A free-standing bedside chest has an open front and therefore little stiffness against leaning sideways. This piece closes the rear and holds the case square.

- The sides are 370 mm apart inside. Each has a rebate at the rear, 10 mm wide and 4 mm deep, over its full 564 mm height.
- The chest's top overhangs the rebates and closes them above; its feet lie below them.
- The rear edge of the 15 mm bottom board lies level with the rebate floors, at the lower end.
- It must not stand out behind the case.
- It goes on after everything inside is fitted from the rear.
- Bedroom air, 30–70% relative humidity; 300 a year.

A thin sheet fixed around its edges is stiff in its own plane, which is what stops a case from leaning. Plywood suits this: it is strong both ways and hardly moves with humidity, so it can be fixed tight on three edges. Solid boards would need room to swell.

At 4 mm it fills the rebates and finishes flush. It measures 389 x 563 mm, 1 mm less than the seat each way, so it drops in without trimming and still laps almost the full 10 mm on each side.

It is a plain rectangle from the panel saw, veneered because the rear of the compartment is seen from the front. It has no holes: panel pins are driven straight through it.

CAD program (FreeCAD, mm):

```python
"""Back. Pinned into the rebates and onto the bottom, it keeps the case square."""

import FreeCAD as App
import Part
from FreeCAD import Vector

WIDTH = 400
HEIGHT = 635
FOOT_H = 56
BOARD = 15  # veneered plywood
PLY = 4  # back, dust panel, drawer bottoms and splines
SPARE = 1  # a hole, slot or seat is this much deeper or longer than what goes into it
REBATE = 10  # width of the seat for the back
INNER = WIDTH - 2 * BOARD
TOP_Z = HEIGHT - BOARD
SIDE_H = TOP_Z - FOOT_H
width = INNER + 2 * REBATE - SPARE
depth = PLY
height = SIDE_H - SPARE

result = Part.makeBox(width, depth, height, Vector(-width / 2, 0, -height / 2))
Part.show(result)
```
